Fixed core of a drone's outrunner motor. Heights are from the pod's top face, on the motor's axis.

- Pod: a spigot 18.9 mm across and 4.8 mm high; four 4.5 mm holes on a 35 mm circle for M4 screws from below, which reach 6 mm above the face; an 8 mm hole for the motor leads, 27 mm from the axis and midway in angle between two of the screw holes.
- Bearings: two of 8 × 19 × 6 mm, at heights 5 to 11 and 31 to 37. They are bonded in, from below.
- Stator: 25 mm bore, 10 mm high, standing at height 18. Its windings begin 24 mm from the axis and hang down to 14.5.
- The turning bell's rim is at height 11, outside a 77 mm bore; its roof is at 40.5. An 11 mm shaft passes through the top.
- Load: 49 N of lift, 1.5 N m of torque.
- Outdoors; 400 a year.

Rotor and stator run true only if both bearings and the stator share one axis. So foot, column and bearing tube are one piece, turned from 6061.

One 19.02 mm bore, open below, takes both bearings and can be cut in one clamping. It ends at height 37 in a lip with a 16 mm opening, which stops the upper bearing and clears the 11 mm shaft. The pod's spigot centres the base in the same bore.

The column is 24.95 mm across, a slip fit for the stator, with a wall of about 3 mm. A 29 mm shoulder sets the stator's height. The bond carries 1.5 N m over 785 mm², only 0.15 MPa.

The hub is 44 mm wide and 6 mm high, which gives the M4 screws their full 6 mm of thread. Beyond it the foot thins to 1.5 mm, to save mass, and is pierced for the leads.

The model, in CadQuery:

```python
"""Motor base. Foot, stator column and bearing tube in one; both bearings go in from below, up to a lip."""

from math import sqrt
import cadquery as cq

LEAD = 0.5  # lead-in chamfer of bores and spigots
SLIP = 0.05
PHASE_HOLE_D = 8
PHASE_HOLE_X = 27
BASE_D, BASE_DISH, BASE_HUB_D, BASE_HUB_H, BASE_PCD = 66, 1.5, 44, 6, 35
COLUMN_D, COLUMN_H, SHOULDER_D, LIP_BORE = 25, 38.5, 29, 16
BEARING_D = 19
BEARING_W = 6
BEARING_Z = (5, 31)
BEARING_SEAT = BEARING_D + 0.02
STATOR_Z = 18


def square_pattern(pcd):
    """Four holes on a circle, at 45 degrees to the axes."""
    a = pcd / 2 / sqrt(2)
    return [(a, a), (-a, a), (-a, -a), (a, -a)]


def half_section(points):
    """The (radius, z) outline of a round piece, ready to revolve."""
    return cq.Workplane("XZ").polyline(points).close()


column, seat, lip = (COLUMN_D - SLIP) / 2, BEARING_SEAT / 2, BEARING_Z[1] + BEARING_W
base = half_section([
    (seat + LEAD, 0), (BASE_D / 2, 0), (BASE_D / 2, BASE_DISH), (BASE_HUB_D / 2, BASE_DISH), (BASE_HUB_D / 2, BASE_HUB_H),
    (SHOULDER_D / 2, BASE_HUB_H), (SHOULDER_D / 2, STATOR_Z), (column, STATOR_Z), (column, COLUMN_H - LEAD), (column - LEAD, COLUMN_H),
    (LIP_BORE / 2, COLUMN_H), (LIP_BORE / 2, lip), (seat, lip), (seat, LEAD),
]).revolve(360, (0, 0, 0), (0, 1, 0))

result = (
    base.copyWorkplane(cq.Workplane("XY", origin=(0, 0, COLUMN_H)))
    .pushPoints(square_pattern(BASE_PCD))
    .hole(4)
    .pushPoints([(PHASE_HOLE_X, 0)])
    .hole(PHASE_HOLE_D)
)
```
